We need a cover for the opening in the back of a robot arm's cast elbow, 400 a year. It keeps out coolant mist (IP54), takes the odd knock from people beside the arm, and comes off for service.

The datum is the middle of the flat land round the opening. The land is 5 mm thick and has four M3 threads right through it, at ±32 mm lengthways and ±23 mm across. A foam gasket 1.5 mm thick lies on it and seals when squeezed to 1 mm. The land is sunk 1.2 mm into the casting, in an oval pocket of about 112 x 73 mm.

The cover has to carry on the casting's round shape: a radius of 108 mm lengthways, whose top is 17 mm over the land, and an oval about 108 deep and 104 wide across it. It's seen from all sides, next to gloss white paint.

The shape is doubly curved and visible, and the same 400 are needed every year, so it is injection moulded in white ABS that needs no paint. The wall is 2.5 mm.

The rim stands 1 mm over the land, which gives the foam its squeeze. Screws alone would crush the foam further, so a 6.5 mm collar round each one passes through the gasket and stands on the metal. The gap is then set by the moulding and not by the fitter.

The four screw heads sit at the bottom of 6.2 mm wells, 2.4 mm over the land, inside bosses of 9.5 mm. An M3x8 therefore reaches 5.6 mm down and fills the land's 5 mm of thread. The threads open into the casting and the wells are open to the mist, so the screws are button heads with a nylon patch all round the thread, which seals it; a plain screw would let mist in past the foam. Bosses and wells both widen by 1 mm on the diameter up to 20 mm over the land, so the part leaves the tool straight along the screws. The outline is slightly smaller than the pocket and leaves only a fine seam.

CAD program (CadQuery, mm):

```python
"""Elbow cover."""

import math
import cadquery as cq

UPPER_ARM_SIDE, ELBOW_DROP, ELBOW_STEP = 77, 96, 30.5
ELBOW_D = 104
INLET, OUTLET = ELBOW_DROP, UPPER_ARM_SIDE + ELBOW_STEP
BACK, THROAT = 108, 14  # radii of the bend's outer and inner side
COVER_ANGLE, COVER_HEIGHT = 45, 91
SCREWS = ((-32, 23), (32, 23))
CLEAR = 3.4
SECTIONS = 28
COVER_WALL, COVER_LAND, COVER_BOSS, COVER_SINK, COVER_SEAT = 2.5, 0.5, 9.5, 6.2, 2.4
COVER_COLLAR = 6.5  # stands on the deck, through the gasket
COVER_DRAFT = 1  # on the diameter, in 20 mm
GASKET_GAP = 1


def turned(steps):
    """A turned piece from (diameter, z) corners."""
    return cq.Workplane("XZ").polyline([(d / 2, z) for d, z in steps]).close().revolve(360, (0, 0), (0, 1))


def deck():
    angle = math.radians(COVER_ANGLE)
    normal = cq.Vector(-math.cos(angle), -math.sin(angle), 0)
    centre = cq.Vector(BACK - ELBOW_D / 2, BACK - ELBOW_D / 2, 0)
    return cq.Plane(centre + normal * COVER_HEIGHT, xDir=(normal.y, -normal.x, 0), normal=normal)


def ellipse(middle, across, up):
    quarters = ((across, up), (up, across * -1), (across * -1, up * -1), (up * -1, across))
    pull = 4 / 3 * math.tan(math.pi / 8)
    return cq.Wire.assembleEdges([
        cq.Edge.makeBezier([middle + p, middle + p + q * pull, middle + q + p * pull, middle + q])
        for p, q in quarters
    ])


def bend(wall=0):
    """A link's body, lofted through ellipses that span from its back to its throat, and on past both ends; with a wall, the room inside."""
    r = ELBOW_D / 2
    back_centre = cq.Vector(BACK - r, BACK - r, 0)
    throat_centre = cq.Vector(r + THROAT, r + THROAT, 0)
    before, after = INLET - back_centre.x, OUTLET - back_centre.y
    length = BACK * math.pi / 2
    total = before + length + after
    sections = []
    for step in range(SECTIONS + 1):
        run = total * step / SECTIONS - before
        angle = min(max(run / length, 0), 1) * math.pi / 2
        ray = cq.Vector(math.sin(angle), math.cos(angle), 0)
        far, near = back_centre - ray * BACK, throat_centre - ray * THROAT
        if not 0 <= run <= length:
            if run < 0:
                far_end, near_end, share = cq.Vector(INLET, -r, 0), cq.Vector(INLET, r, 0), -run / before
            else:
                far_end, near_end, share = cq.Vector(-r, OUTLET, 0), cq.Vector(r, OUTLET, 0), (run - length) / after
            pace = min(THROAT / BACK * (far_end - far).Length / (near_end - near).Length, 1)
            far = far + (far_end - far) * share
            near = near + (near_end - near) * (pace * share + (1 - pace) * share ** 2)
        far, near = far + ray * wall, near - ray * wall
        sections.append(ellipse((far + near) * 0.5, (near - far) * 0.5, cq.Vector(0, 0, r - wall)))
    past = [total * step / SECTIONS for step in (1, 2, 3)]
    return cq.Solid.makeLoft(
        [sections[0].moved(cq.Location(cq.Vector(x, 0, 0))) for x in past[::-1]]
        + sections
        + [sections[-1].moved(cq.Location(cq.Vector(0, y, 0))) for y in past]
    )


def crown(wall, z):
    """What a link's body has above z, in the frame of its cover."""
    above = cq.Workplane("XY", origin=(0, 0, z)).box(160, 120, 30, centered=(True, True, False))
    return cq.Workplane(obj=deck().toLocalCoords(bend(wall))).intersect(above)


screws = cq.Workplane("XY").pushPoints([(x, side * y) for x, y in SCREWS for side in (-1, 1)])

boss = turned([(0, GASKET_GAP), (COVER_BOSS, GASKET_GAP), (COVER_BOSS + COVER_DRAFT, 20), (0, 20)]).val()
cover_hollow = crown(COVER_WALL, GASKET_GAP).cut(screws.eachpoint(lambda loc: boss.moved(loc)))

cover_hole = turned([(0, 0), (CLEAR, 0), (CLEAR, COVER_SEAT), (COVER_SINK, COVER_SEAT),
                     (COVER_SINK + COVER_DRAFT, 20), (0, 20)]).val()
collars = screws.circle(COVER_COLLAR / 2).extrude(GASKET_GAP)

result = (
    crown(0, GASKET_GAP + COVER_LAND)
    .faces("<Z").extrude(-COVER_LAND)
    .cut(cover_hollow)
    .union(collars)
    .cut(screws.eachpoint(lambda loc: cover_hole.moved(loc)))
)
```
